This is the wetted layer of a braided coolant hose for server racks.

- Each end seals on a barb with 7.0 to 7.6 mm ridges, under a clamp.
- A textile braid lies directly on the outside, at 9.2 mm diameter, with 2.2 mm windows that the layer must span and the cover bonds through.
- Pressure: 10.3 bar working, 41.4 bar burst.
- Peak flow: 2.5 l/min at under 1.5 m/s.
- Coolant: deionised water or 25% propylene glycol, 5 to 65 °C. Nothing may leach out that corrodes copper or blocks fine channels.
- The hose is delivered knotted. Centreline from the first end, with the roll of each bend plane from a reference carried along without twist: 57 mm straight; 42° at R70 (0°); 18 mm straight; 89° at R46, then 180° at R68 (−18°); 18 mm straight; 122° at R39 (−7°); 33° at R100 (−81°); 30 mm straight.
- 500,000 a year.

The barb and the flow settle the bore. At 6.3 mm it stretches 11% over a 7.0 mm ridge and 21% over a 7.6 mm one, enough to sit snugly and still push on by hand. The stretch alone must not be trusted at 10.3 bar: the clamp holds each end on its barb and keeps it sealed. Peak speed is 41,700 / 31.2 = 1.34 m/s.

The braid fixes the outside at 9.2 mm, which leaves a 1.45 mm wall. Over a 2.2 mm window at 41.4 bar the shear is 4.14 x 2.2 / (4 x 1.45) = 1.6 MPa, modest for a solid rubber wall.

The material is peroxide-cured EPDM of 60 to 65 Shore A, free of sulphur and zinc, because the coolant touches all of the bore.

The section is one plain ring from end to end, so it can be extruded continuously over a flexible mandrel that sets the bore. It is braided before it is cured. The ends are cut square, and the ring follows the knot's centreline, 600 mm in all.

The model, in CadQuery:

```python
"""Inner tube."""

from math import degrees, radians
import cadquery as cq

BORE = 6.3  # dash size -04: each end slides over a 1/4 inch hose barb, ridges 7.0 to 7.6
TUBE_D = 9.2  # the braid lies on the tube
OUTSIDE_D = 12.0


def turn(axis, angle):
    """A turn about an axis through the origin, in degrees."""
    return cq.Location((0, 0, 0), axis, angle)


X, Y, Z = (1, 0, 0), (0, 1, 0), (0, 0, 1)
START = cq.Location((72, -32, 22.6)) * turn(X, -16.3) * turn(Y, 9.2) * turn(Z, 119)
LEAD, TAIL = 57, 30  # the free ends spring straight
CROSSING = 1.5 * OUTSIDE_D
CURVES = [  # the straight before it, the roll of its plane about the hose, its arcs as (angle, radius)
    (LEAD, 0, [(42, 70)]),  # over the loop and down through it
    (CROSSING, -18, [(89, 46), (180, 68)]),  # under the last strand, over its end, and round the front in one sweep
    (CROSSING, -7, [(122, 39)]),  # under the raised end and up round the right side
    (0, -81, [(33, 100)]),  # over the first strand and down to the table
]
RUNS = []  # (length, roll, radius), a straight having no radius
for straight, roll, arcs in CURVES + [(TAIL, 0, [])]:
    RUNS += [(straight, roll, None)] if straight else []
    RUNS += [(radians(angle) * radius, roll, radius) for angle, radius in arcs]
STATIONS = [0]
for length, _, _ in RUNS:
    STATIONS.append(STATIONS[-1] + length)


def section_at(s):
    """The plane across the hose, s mm from its first end; it follows the knot without twist."""
    place = START
    for length, roll, radius in RUNS:
        run = min(s, length)
        if radius:
            bend = cq.Location((0, radius, 0)) * turn(Z, degrees(run / radius)) * cq.Location((0, -radius, 0))
            place = place * turn(X, roll) * bend * turn(X, -roll)
        else:
            place = place * cq.Location((run, 0, 0))
        s -= run
    return cq.Plane(place * cq.Location(cq.Plane.named("YZ")))


inside_d = BORE
outside_d = TUBE_D

edges = []
for a, b, (_, _, radius) in zip(STATIONS, STATIONS[1:], RUNS):
    first, middle, last = (section_at(s).origin for s in (a, (a + b) / 2, b))
    if radius:
        edges.append(cq.Edge.makeThreePointArc(first, middle, last))
    else:
        edges.append(cq.Edge.makeLine(first, last))
axis = cq.Workplane(obj=cq.Wire.assembleEdges(edges))

result = (
    cq.Workplane(section_at(0))
    .circle(outside_d / 2)
    .circle(inside_d / 2)
    .sweep(axis, transition="transformed")
)
```
